The left wall of a robot's cargo housing closes a welded tube frame and carries the lid's hinges. Work from the frame's lower front corner, at deck level.

- Posts, 20 mm wide: start at 0, 295 and 643 mm.
- Sill: from 0 to 4 mm up, 663 mm long.
- Top rail: 326 to 346 mm up. The closed lid rests on it.
- Two weld-on hinge leaves, 42 mm wide: centred at 137 and 547 mm, lying on the wall's outside from 252 to 339 mm up. Their pins are 6.5 mm outside that surface.

Gas spring and lid together load the hinges with about 350 N. Stores inside are lashed and do not press on the wall. It stands in rain and is painted with the frame. One per robot, 50 a year.

The frame carries the housing, so the wall can be thin: 1.2 mm DC01, laser-cut flat and welded to posts, sill and top rail. It weighs about 2 kg.

It is 659 mm long and stops 4 mm short of the rear post's edge, which leaves a ledge for the weld. The bottom edge stays 1 mm off the deck, and both lower corners have notches 12 mm high.

The main edge ends at 328 mm and laps the top rail by only 2 mm. That is too little under a hinge. Two tabs, 54 mm wide, therefore rise to 342 mm and lap the rail by 16 mm, so the hinge pull goes into the tube and not into the thin sheet. Each tab is 6 mm wider than the leaf on both sides, which gives its weld a place.

CAD program (FreeCAD, mm):

```python
"""Side panel. The left one; its two tabs carry the hinges' pull into the top rail.

The frame's lower front corner, at deck level, lies at x = -205, z = 500; +x runs to the rear, z up, and the middle of the sheet's thickness is at y = 0.
"""

import FreeCAD as App
import Part
from FreeCAD import Vector

DECK_Z = 500
PANEL_T = 1.2
HOUSE_X = (-205, 458)
HOUSE_TOP = 846
PANEL_TOP = 828
HINGE_X = (-68, 342)
HINGE_W = 42


def outline(*corners):
    """A face through corners (x, z)."""
    points = [Vector(x, -PANEL_T / 2, z) for x, z in corners]
    return Part.Face(Part.makePolygon(points + points[:1]))


def side_panel_outline(*tabs):
    front, rear, foot = HOUSE_X[0], HOUSE_X[1] - 4, DECK_Z + 1
    return outline((front + 30, foot), (rear - 40, foot), (rear - 40, foot + 12), (rear, foot + 12), (rear, PANEL_TOP), *tabs, (front, PANEL_TOP), (front, foot + 12), (front + 30, foot + 12))


half, high = HINGE_W / 2 + 6, HOUSE_TOP - 4
tabs = [corner for x in HINGE_X[::-1] for corner in ((x + half, PANEL_TOP), (x + half, high), (x - half, high), (x - half, PANEL_TOP))]
panel = side_panel_outline(*tabs).extrude(Vector(0, PANEL_T, 0))

result = panel
Part.show(result)
```
